This lid closes the blade motor's housing on a robot mower. Datum: centre of the housing's rim, z up, in mm.

- The rim is 63 across. A step for an O-ring 55 x 1.5 runs from 54.8 to 58.8 across, 1.15 deep. It is open toward the bore, so the lid must keep the ring from slipping inward.
- Four 2.3 pilot holes for 2.9 screws lie on a radius of 34.5, at 45 degrees to the axes.
- The motor's lead leaves in the middle through a split grommet, made for an 18 hole in a 3.5 thick wall.
- A rubber pad, 10 across, sits on top, 18 to one side. It is the deck's upper stop, and may take the mower's whole weight, 90 N.
- The motor's top is 13.5 below the rim.
- Hose water and grass reach it. 30,000 a year.

Sealing and a 90 N push have to share one thin plate. The pad's centre is about 11 mm inside the supporting rim. Taken as a strip 25 mm wide and 2.5 mm thick, the plate sees 90 x 11 / 26 = 38 MPa, which glass-filled nylon bears.

The lid is injection moulded with a flat sealing face, which squeezes the O-ring by 0.35 mm, nearly a quarter. A ring reaches 3 mm down into the bore with 0.2 mm of play. It centres the lid and forms the missing inner wall of the O-ring's step.

Four rounded ears carry the 3.3 mm screw holes, so the rest of the plate stays as small as the rim. Round the 18 mm lead hole a collar thickens the plate downward to the 3.5 mm that the grommet needs, leaving the top flat for the pad.

CAD program (CadQuery, mm):

```python
"""Cup cap."""

import math
import cadquery as cq

HOUSING_WALL = 3.5  # the wall that the grommet is made for
THIN = 2.5  # of this lid's plate
SMALL_CLEAR = 3.3
BLADE_LEAD_HOLE = 18
CUP_D = 63
CUP_SCREW_R = 34.5


def polar(radius, degrees):
    return radius * math.cos(math.radians(degrees)), radius * math.sin(math.radians(degrees))


def turned(section):
    """A solid of revolution about an upright axis, from its section (radius, z)."""
    return cq.Workplane("XZ").polyline(section).close().revolve(360, (0, 0, 0), (0, 1, 0))


CUP_SCREWS = [polar(CUP_SCREW_R, a) for a in range(45, 360, 90)]

r, hole = CUP_D / 2, BLADE_LEAD_HOLE / 2
ears = cq.Workplane("XY").polarArray(CUP_SCREW_R - 3, 45, 360, 4).slot2D(14, 8).extrude(THIN)
cap = (
    cq.Workplane("XY")
    .circle(r)
    .extrude(THIN)
    .union(ears)
    .faces(">Z")
    .workplane(origin=(0, 0, 0))
    .pushPoints(CUP_SCREWS)
    .hole(SMALL_CLEAR)
    .faces(">Z")
    .workplane(origin=(0, 0, 0))
    .hole(BLADE_LEAD_HOLE)
)
cap = cap.union(turned([(r - 6.1, -3), (r - 4.8, -3), (r - 4.3, -2.4), (r - 4.3, 1), (r - 6.2, 1)]))
cap = cap.union(
    turned([(hole, THIN - HOUSING_WALL), (hole + 3, THIN - HOUSING_WALL), (hole + 4, 0), (hole, 0)])
)  # as thick as the grommet's groove

result = cap
```
